Close the top of a folding quadcopter and hold its arms in place; 300,000 a year. Ground is z = 0, +y points to the tail.

- Lower shell: seam at z 46 back to y −3, ramping to z 23 at y 28. Screws of 1.4 mm come up through it at (±21, −15.5), where this shell seats at z 46, and (±8, 40.5), at z 36.2; two more come through the nose grille at (±20, −41.7), at z 38.75. Its dowel holes are 1.7 mm, at (±19.5, −11.2).
- Front arms: 5.6 mm trunnions at (±22, −27), z 42.5 to 46, four wires leaving each. The necks below them are 8 mm wide at z 35.5, with 1° of draft. Stop them 28° forward, under 7 N at 71 mm.
- Rear arms pivot at (±22, 38).
- Every arm has a cam of 5.1 mm radius with two 0.7 mm notches, each 4° beyond the arm's stop, from z 35.5 (front) or 13 (rear). Hold it against 3.4 mN·m.
- Battery tunnel: 28.1 mm wide, top z 33.8; its last hoop is 30.1 mm wide, at y 40.5.
- Button: 7.8 mm, y −9.2, with a 3.6 mm tongue back to y −2.8. Window: 17.4 × 4.6 mm, y 8.9. Both have ears with 2 mm holes at (±5.3, 8.9), stacked from z 51.85 down to 49.55. Barometer foam: (9.3, −0.7), top z 44.2.

Most of the work is at the arms, so the shell carries the front arms' sockets and open stops, and a spring for every arm, in one ABS moulding. The parting line follows the stepped seam. The roof is about 1 mm thick, the flanks 1.08.

Each front socket is slit to let the wires out. Its outer wall alone then carries the stop's load, so it is 0.8 mm thicker. Two ribs tie the sockets together across the body.

Four leaves, 6 mm wide, hang down to the cams and taper to 0.95 mm at the tip, which spreads the bending. Each ends in a 45° bead. The front leaves are 1.8 mm thick at the root, the rear ones 2.1. The rear leaves hang from thin flanks, so each has a heel that bears on the battery hoop.

Bosses of 3.1 mm take the six screws. Two pegs, headed over by heat, hold button and window without more screws. They are moulded plain, 1.8 mm at the tip, because a moulded 3.2 mm head would lock in the tool and be 1.2 mm too wide for the 2 mm holes. Each peg stands 1.9 mm past the window's ears, enough to form that head. A cross of ribs backs the foam.

The part in CadQuery (millimetres):

```python
"""Top shell."""

import math
import cadquery as cq

WALL = 1.0
SHELL_WALL = 0.95
FLANK_WALL = 1.08
SMALL_WALL, STOUT_WALL, CLEAR_WALL = 1.05, 1.25, 1.05  # ABS: small pieces, their loaded walls; PC
DRAFT, RIB_DRAFT = 1.0, 0.6
SIDES = (1, -1)
PILOT = 1.1
BOSS = 3.1
DOWEL = 1.6
HINGE_X = 22
FRONT_Y = -27
FRONT_Z = 35.5
FRONT_SWEEP = 28
REAR_Y = 38
REAR_Z = 13
HINGE_BORE = 5.8
HINGE_PLAY = 0.15
WIRE_NOTCH = 108
SOCKET_SWELL = 0.8  # the wire notch slits that socket, so its outer wall alone carries the stop's load, and is thicker by this
CAM_R = 5.1
DETENT_DEPTH = 0.7
DETENT_WIDTH = 6
BEAD_CREST = 0.3
BEAD_LEAD = 0.6
LEAF_TIP, FRONT_LEAF, REAR_LEAF, FRONT_LEAF_ROOT, REAR_LEAF_ROOT = 0.95, 1.8, 2.1, 47, 25.5
HEEL_Y, HEEL_LEAD = REAR_Y + 0.5, 1.5  # the rear leaves hang on thin flanks, so each bears with a heel on the battery tunnel's last hoop
OPEN_STOP = (3.8, 6.4)
STOP_DEPTH = 3.2
STOP_LEVEL = 5.4
STOP_WEB = 1.4
NECK_WIDTH = 8
NECK_TOP = 7
PEG_PLAY = 0.2
PCB = 0.8
SEAM_HIGH, SEAM_LOW, RAMP_START, RAMP_END = 46, 23, -3, 28
NOSE_Y, NOSE_CORNER, WING_FRONT, WING_REAR = -59.3, (15.6, -57), (25.7, -46.7), (27.7, -16)
WAIST_X, TAIL_X, TAIL_Y, FRONT_WALL_Y = 17.6, 16.5, 52, -38.2
ROOF_ROWS = [(-63, 47.3, 15.6, 46.7, 16), (-47, 50.6, 15.6, 50.1, 17), (-31, 52.8, 15.5, 52.3, 21), (-15, 53.9, 15.3, 53.4, 25),
             (1, 53.8, 14.9, 53.3, 43), (17, 52.7, 14.0, 52.2, 52), (33, 50.6, 11.7, 50.1, 52), (54, 46.8, 7.5, 46.3, 50)]
TAIL_CREASE, TAIL_SLOPE = (32.5, 50), 34  # the facet behind the crease
SHOULDER = [(14, 31), (27.8, 31), (25.6, 45), (14, 47.2)]
SHOULDER_TOP, SHOULDER_SLOPE = 29.3, 21
BUTTON_Y, BUTTON_D, BUTTON_SLOT, BUTTON_TONGUE, BUTTON_ROOT, BUTTON_TOP = -9.2, 7.8, 0.8, 3.6, -2.6, 54
WINDOW_Y, WINDOW_SIZE = 8.9, (17.4, 4.6)
BUTTON_SEAT = 51.85
PEG_X, PEG_HOLE, STAKE_SIZE = 5.3, 2, (3.2, 0.6)  # two staked pegs hold button and window
WINDOW_SEAT = BUTTON_SEAT - STOUT_WALL
STAKE_Z = WINDOW_SEAT - CLEAR_WALL
STAKE_SPARE = round(STAKE_SIZE[1] * (STAKE_SIZE[0] / (PEG_HOLE - PEG_PLAY)) ** 2, 1)  # length of peg past the window's ears that heat forms into a head of STAKE_SIZE
CHEEK_SCREW = (20, -41.7)
WING_SCREW = (21, -15.5)
TAIL_SCREW = (8, 40.5)
WING_DOWEL = (19.5, -11.2)
TOP_TAB_Y = 7
TUNNEL_X = 14.05
TUNNEL_TOP = 33.8
HOOP_WIDTH = 6
RAIL_X = 11
TAIL_SEAT = TUNNEL_TOP + 1.4  # where the tail screws' heads bear
LAMP_POD_Z = 37.7
BOARD_Z = 39.3
BOARD_TOP = BOARD_Z + PCB
BAROMETER = (9.3, -0.7)
BAROMETER_SIZE = (2.5, 2, 0.95)
FOAM_SIZE, FOAM_SQUEEZE = (5, 5, 4), 0.9  # stuck to the top shell; its bare, open-cell face presses on the barometer's port
FOAM_SEAT = BOARD_TOP + BAROMETER_SIZE[2] + FOAM_SIZE[2] - FOAM_SQUEEZE


def lean(height, angle=DRAFT):
    return height * math.tan(math.radians(angle))


def polar(r, angle):
    return cq.Vector(r * math.cos(math.radians(angle)), r * math.sin(math.radians(angle)), 0)


def mirrored(half):
    return [*half, *((-x, y) for x, y in reversed(half))]


def spread(points, amount):
    """The polygon's corners with every side moved outward by the amount."""
    after = points[1:] + points[:1]
    turn = math.copysign(1, sum(a[0] * b[1] - b[0] * a[1] for a, b in zip(points, after)))
    normals = [cq.Vector(b[1] - a[1], a[0] - b[0], 0).normalized() * turn for a, b in zip(points, after)]
    corners = []
    for (x, y), m, n in zip(points, normals[-1:] + normals[:-1], normals):
        shift = (m + n) * (amount / (1 + m.dot(n)))
        corners.append((x + shift.x, y + shift.y))
    return corners


def drafted(points, z0, z1, angle=DRAFT, at=None):
    """The polygon extruded from z0, narrowing toward z1; it has its drawn size at the level at, else at z0."""
    way, at = math.copysign(1, z1 - z0), z0 if at is None else at
    first, last = [[(x, y, z) for x, y in spread(points, lean(way * (at - z), angle))] for z in (z0, z1)]
    rings = [first, last]
    for i in range(len(points)):
        rings.append([first[i - 1], first[i], last[i], last[i - 1]])
    faces = [cq.Face.makeFromWires(cq.Wire.makePolygon(ring, close=True)) for ring in rings]
    return cq.Workplane(obj=cq.Solid.makeSolid(cq.Shell.makeShell(faces)))


def oblong(a, b, width, z0, z1, angle=DRAFT, at=None):
    """A drafted slot between two centres."""
    (ax, ay), (bx, by) = a, b
    width += 2 * lean(abs(z0 - (z0 if at is None else at)), angle)
    slot = cq.Workplane().slot2D(math.hypot(bx - ax, by - ay) + width, width).extrude(abs(z1 - z0), taper=angle)
    if z1 < z0:
        slot = slot.rotate((0, 0, 0), (1, 0, 0), 180)
    heading = math.degrees(math.atan2(by - ay, bx - ax))
    return slot.rotate((0, 0, 0), (0, 0, 1), heading).translate(((ax + bx) / 2, (ay + by) / 2, z0))


def rib(x0, x1, y0, y1, root, tip, angle=RIB_DRAFT):
    """A drafted rib, or the pocket of one, sized at its tip."""
    return drafted([(x0, y0), (x1, y0), (x1, y1), (x0, y1)], root, tip, angle, at=tip)


def turned(profile, x=0.0, y=0.0):
    """The profile (r, z) revolved about an upright axis."""
    return cq.Workplane("XZ", origin=(x, y, 0)).polyline(profile).close().revolve(360, (0, 0, 0), (0, 1, 0))


def post(x, y, d, root, tip, angle=RIB_DRAFT):
    """A drafted boss, or a cored hole, of diameter d at its tip."""
    return turned([(0, root), (d / 2 + lean(abs(tip - root), angle), root), (d / 2, tip), (0, tip)], x, y)


def pilot(x, y, mouth, end, d=PILOT):
    """A cored hole for a thread-forming screw, with its lead-in."""
    step, taper = math.copysign(0.2, end - mouth), lean(abs(end - mouth), RIB_DRAFT)
    return turned([(0, mouth), (d / 2 + 0.17, mouth), (d / 2 + taper / 3, mouth + step), (d / 2 - taper * 2 / 3, end), (0, end)], x, y)


def dowel(x, y, root, tip):
    """A locating pin with its lead-in."""
    r, step = DOWEL / 2, math.copysign(0.3, tip - root)
    return turned([(0, root), (r + lean(abs(tip - root), RIB_DRAFT) / 2, root), (r - lean(abs(tip - root), RIB_DRAFT) / 2, tip - step), (r - 0.3, tip), (0, tip)], x, y)


def across(profile, x0=-40, x1=40):
    """A side profile (y, z) extruded across the body."""
    return cq.Workplane("YZ", origin=(x0, 0, 0)).polyline(profile).close().extrude(x1 - x0)


def along(profile, y0, y1):
    """An end profile (x, z) extruded along y."""
    return cq.Workplane("XZ", origin=(0, y1, 0)).polyline(profile).close().extrude(y1 - y0)


def by_arm(side, pivot_y, heading, points):
    """Points given along and across a left arm at that heading, in the body's plan."""
    spots = [polar(a, heading) + polar(b, heading + 90) for a, b in points]
    return [(side * (HINGE_X + at.x), pivot_y + at.y) for at in spots]


def open_stop(side, pivot_y, seam, heading, flank, root):
    """A lug that the neck meets, and two webs that tie it to the bearing; flank 1 is anticlockwise of a left arm."""
    face = NECK_WIDTH / 2 - lean(STOP_LEVEL)
    (a, b), near, far = OPEN_STOP, flank * face, flank * (face + STOP_DEPTH)
    tip, over = seam + STOP_LEVEL, seam + NECK_TOP + HINGE_PLAY
    stop = drafted(by_arm(side, pivot_y, heading, [(a, near), (b, near), (b, far), (a, far)]), root, tip, at=tip)
    outer, inner = [(3.2, flank * 0.2), (b - STOP_WEB / 2 - 0.05, near + flank * 0.6)], [(0.2, flank * 3.2), (a + 0.6, far - flank * 0.75)]
    for ends in (outer, inner):
        stop = stop.union(oblong(*by_arm(side, pivot_y, heading, ends), STOP_WEB, root, over, RIB_DRAFT, at=over))
    return stop


def bead_plan():
    """The detent's bead, on the -x side of the pivot."""
    x, y = DETENT_DEPTH - CAM_R, BEAD_CREST / 2
    return [(x, -y), (x, y), (x - 1.2, y + 1.2), (x - 1.2, -y - 1.2)]


def detent_leaf(side, pivot_y, seam, root, thickness):
    """It hangs from the roof, and bends below root. The bead's end is bevelled, to ride onto the cam as the shell is put on."""
    face, crest, tip, top = HINGE_X - CAM_R - 0.15, HINGE_X - CAM_R + DETENT_DEPTH, seam - BEAD_LEAD, 56
    back = lambda z: face - LEAF_TIP - lean(z - tip, RIB_DRAFT)
    profile = [(face, tip), (back(root) + thickness, root), (back(root) + thickness + lean(top - root, RIB_DRAFT), top), (back(top), top), (back(tip), tip)]
    leaf = along([(side * x, z) for x, z in profile], pivot_y - DETENT_WIDTH, pivot_y + DETENT_WIDTH).intersect(
        rib(-30, 30, pivot_y - DETENT_WIDTH / 2, pivot_y + DETENT_WIDTH / 2, top, tip))
    bead = drafted(bead_plan(), top, tip, RIB_DRAFT, at=tip).rotate((0, 0, 0), (0, 0, 1), 90 - 90 * side).translate((side * HINGE_X, pivot_y, 0))
    bevel = along([(side * x, z) for x, z in ((crest - BEAD_LEAD - 0.1, tip - 0.1), (crest + 0.2, seam + 0.2), (crest + 0.2, tip - 0.1))], pivot_y - 2, pivot_y + 2)
    return leaf.union(bead.cut(bevel))


def seam_tab(side, y, root, way):
    """A rib on the side wall at the ramp; it reaches up (way 1) or down past the seam, inside the other shell."""
    seam, inner = SEAM_HIGH - (y - RAMP_START) * (SEAM_HIGH - SEAM_LOW) / (RAMP_END - RAMP_START), WAIST_X - (FLANK_WALL if way > 0 else SHELL_WALL) - 0.1
    tip, foot = seam + way * 2.2, seam - way * 0.5
    profile = [(inner - WALL, tip), (inner - 0.4, tip), (inner, tip - way * 0.8), (inner + 0.02, foot), (inner + 0.4, foot), (inner + 0.4, root), (inner - WALL - lean(abs(tip - root), 1.2), root)]
    return along([(side * x, z) for x, z in profile], y - 2, y + 2).intersect(rib(-30, 30, y - WALL / 2, y + WALL / 2, root, tip))


def roof(inset=0.0):
    """All that lies under the crown and the two side facets."""
    sections = []
    for y, crown, x, z, slope in ROOF_ROWS:
        x, z = x - lean(inset, slope / 2), z - inset * 1.03
        crown -= inset * (1.2 if crown > BUTTON_TOP - 0.5 else 1.03)  # the roof is stouter round the button
        edge = z - lean(31 - x, slope)
        section = (
            cq.Workplane("XZ", origin=(0, y, 0))
            .moveTo(-x, z)
            .threePointArc((0, crown), (x, z))
            .lineTo(31, edge)
            .lineTo(31, 8)
            .lineTo(-31, 8)
            .lineTo(-31, edge)
            .close()
        )
        sections.append(section.val())
    return cq.Workplane(obj=cq.Solid.makeLoft(sections))


def under_seam():
    return across([(-90, 0), (90, 0), (90, SEAM_LOW), (RAMP_END, SEAM_LOW), (RAMP_START, SEAM_HIGH), (-90, SEAM_HIGH)], -60, 60)


def nose_cut(inset):
    """All that lies ahead of the nose's drafted arc, which runs through the nose corners and (0, NOSE_Y)."""
    rise = NOSE_CORNER[1] - NOSE_Y
    r = (NOSE_CORNER[0] ** 2 + rise ** 2) / (2 * rise)
    cone = post(0, NOSE_Y + r, 2 * (r - inset - lean(61 - SEAM_HIGH)), 19, 61, DRAFT)
    return across([(-70, 20), (-50, 20), (-50, 60), (-70, 60)]).cut(cone)


def top_body(inset=0.0, flank=None):
    """The top shell's outer shape, carried on below the seam; with inset, the room inside it."""
    drop, flank = lean(SEAM_HIGH - SEAM_LOW), flank or inset
    ahead = tuple(1.5 * n - 0.5 * w for n, w in zip(NOSE_CORNER, WING_FRONT))  # the cheeks run on past the nose's arc
    plan = mirrored([ahead, WING_FRONT, WING_REAR, (WAIST_X, RAMP_START), (WAIST_X - drop, RAMP_END), (TAIL_X - drop, TAIL_Y - drop)])
    crease_y, crease_z = TAIL_CREASE[0], TAIL_CREASE[1] - inset / math.cos(math.radians(TAIL_SLOPE))
    shoulder_z = SHOULDER_TOP - inset / math.cos(math.radians(SHOULDER_SLOPE))
    body = (
        drafted(spread(plan, -flank), SEAM_LOW - 2, 58, at=SEAM_HIGH)
        .cut(nose_cut(flank))
        .intersect(roof(inset))
        .cut(across([(crease_y - 10, crease_z + lean(10, TAIL_SLOPE)), (crease_y + 25, crease_z - lean(25, TAIL_SLOPE)), (crease_y + 25, 60)]))
    )
    for s in SIDES:
        fall = along([(s * 12, shoulder_z + lean(WAIST_X - 12, SHOULDER_SLOPE)), (s * 30, shoulder_z - lean(30 - WAIST_X, SHOULDER_SLOPE)), (s * 30, 40), (s * 12, 40)], 20, 60)
        body = body.union(drafted(spread([(s * x, y) for x, y in SHOULDER], -flank), SEAM_LOW - 2, 33, at=SEAM_LOW).cut(fall))
    return body


def battery_mouth():
    return rib(-TUNNEL_X, TUNNEL_X, TAIL_Y - 3, TAIL_Y + 3, SEAM_LOW - 1, TUNNEL_TOP)


def window_hole():
    half = (WINDOW_SIZE[0] - WINDOW_SIZE[1]) / 2
    return oblong((0, WINDOW_Y - half), (0, WINDOW_Y + half), WINDOW_SIZE[1] + 2 * 0.1, WINDOW_SEAT, 56)


def button_hole(more, end):
    plane = cq.Workplane(origin=(0, BUTTON_Y, BUTTON_SEAT))
    tongue = plane.rect(BUTTON_TONGUE + 2 * more, end - BUTTON_Y, centered=(True, False)).extrude(3)
    return cq.Workplane(origin=(0, BUTTON_Y, BUTTON_SEAT)).circle(BUTTON_D / 2 + more).extrude(3).union(tongue)


def leaf_heel(side):
    """A rib on the back of a rear detent leaf. It lies on the hoop down to the leaf's root, and its end leads it over the hoop's corner."""
    face, top, inner = lambda z: TUNNEL_X + WALL + lean(TUNNEL_TOP + WALL - z, RIB_DRAFT), 56, HINGE_X - CAM_R - LEAF_TIP
    profile = [(inner, REAR_LEAF_ROOT - HEEL_LEAD), (face(REAR_LEAF_ROOT), REAR_LEAF_ROOT), (face(top), top), (inner, top)]
    return along([(side * x, z) for x, z in profile], HEEL_Y - 2, HEEL_Y + 2).intersect(
        rib(-30, 30, HEEL_Y - WALL / 2, HEEL_Y + WALL / 2, top, REAR_LEAF_ROOT - HEEL_LEAD))


socket_z, socket_d = FRONT_Z + NECK_TOP + HINGE_PLAY, HINGE_BORE + 2 * WALL + 0.1

# bosses and ribs
front_ribs = [rib(-HINGE_X, HINGE_X, y - WALL / 2, y + WALL / 2, 56, FRONT_LEAF_ROOT) for y in (FRONT_Y - 2, FRONT_Y + 2)]  # they tie the two sockets, over the leads
inside = front_ribs[0].union(front_ribs[1])
inside = inside.cut(along([(-12, FRONT_LEAF_ROOT), (-4, 48.6), (4, 48.6), (12, FRONT_LEAF_ROOT)], FRONT_Y - 4, FRONT_Y + 4))
for s in SIDES:
    wire_notch = rib(1, 4.5, -1.2, 1.2, socket_z - 1, 56).rotate((0, 0, 0), (0, 0, 1), 90 + s * (WIRE_NOTCH - 90)).translate((s * HINGE_X, FRONT_Y, 0))
    inside = (
        inside
        .union(oblong((s * HINGE_X, FRONT_Y), (s * (HINGE_X + SOCKET_SWELL), FRONT_Y), socket_d, 56, socket_z, RIB_DRAFT, at=socket_z))  # socket of the front hinge
        .union(rib(s * HINGE_X, s * (HINGE_X + WALL), FRONT_WALL_Y, WING_SCREW[1], 56, SEAM_HIGH + 0.1))
        .union(open_stop(s, FRONT_Y, FRONT_Z, -FRONT_SWEEP, -1, 56))
        .cut(post(s * HINGE_X, FRONT_Y, HINGE_BORE - 0.25, socket_z, 56))
        .cut(post(s * HINGE_X, FRONT_Y, HINGE_BORE - 0.25, socket_z, socket_z + 0.4, 45))
        .cut(wire_notch)
        .union(detent_leaf(s, FRONT_Y, FRONT_Z, FRONT_LEAF_ROOT, FRONT_LEAF))
    )
    for (x, y), foot, end in ((CHEEK_SCREW, LAMP_POD_Z + SMALL_WALL, 43.5), (WING_SCREW, SEAM_HIGH, 49.6), (TAIL_SCREW, TAIL_SEAT + WALL, 43)):
        inside = inside.union(post(s * x, y, BOSS, 56, foot)).cut(pilot(s * x, y, foot, end))
    inside = (
        inside
        .union(post(s * WING_DOWEL[0], WING_DOWEL[1], DOWEL + 0.6, 56, SEAM_HIGH))
        .union(dowel(s * WING_DOWEL[0], WING_DOWEL[1], SEAM_HIGH, SEAM_HIGH - WALL - 0.2))
        .union(rib(s * RAIL_X - WALL / 2, s * RAIL_X + WALL / 2, TAIL_SCREW[1] + HOOP_WIDTH / 2 + 0.6, TAIL_Y - 0.8, 46, TUNNEL_TOP))  # leads the battery from the mouth to the last hoop, the one nearest the tail
        .union(post(s * PEG_X, WINDOW_Y, STAKE_SIZE[0], 56, BUTTON_SEAT))  # seat and peg for button and window
        .union(post(s * PEG_X, WINDOW_Y, PEG_HOLE - PEG_PLAY, BUTTON_SEAT, STAKE_Z - STAKE_SPARE))  # plain as moulded; headed at assembly
        .union(seam_tab(s, TOP_TAB_Y, 56, -1))
    )
x, y = BAROMETER  # a cross of ribs for the barometer's foam
for a, b in ((FOAM_SIZE[0] / 2 - 0.4, WALL / 2), (WALL / 2, FOAM_SIZE[1] / 2 - 0.4)):
    inside = inside.union(rib(x - a, x + a, y - b, y + b, 56, FOAM_SEAT))
inside = inside.intersect(roof(WALL / 2))
inside = inside.cut(across([(34, TAIL_CREASE[1] - 1.6), (54, TAIL_CREASE[1] - 1.6 - lean(20, TAIL_SLOPE)), (54, 60), (34, 60)]))

# they carry the side walls on down through the floor
rear_leaves = cq.Workplane()
leaf_parts = []
for s in SIDES:
    leaf_parts += [detent_leaf(s, REAR_Y, REAR_Z, REAR_LEAF_ROOT, REAR_LEAF), leaf_heel(s)]
    for y in (REAR_Y + k * (DETENT_WIDTH / 2 - 0.6) for k in SIDES):  # gussets in the shoulder, over the leads
        leaf_parts.append(rib(s * (HINGE_X - CAM_R), s * 25.2, y - WALL / 2, y + WALL / 2, 31, REAR_LEAF_ROOT))
rear_leaves = leaf_parts[0]
for part in leaf_parts[1:]:
    rear_leaves = rear_leaves.union(part)
rear_leaves = rear_leaves.intersect(top_body(WALL / 2).union(under_seam()))

shell = (
    top_body()
    .cut(top_body(SHELL_WALL, FLANK_WALL))
    .cut(under_seam())
    .cut(battery_mouth())
    .union(inside)
    .union(rear_leaves)
    .cut(window_hole())
    .cut(button_hole(BUTTON_SLOT, BUTTON_ROOT))
)

result = shell
```
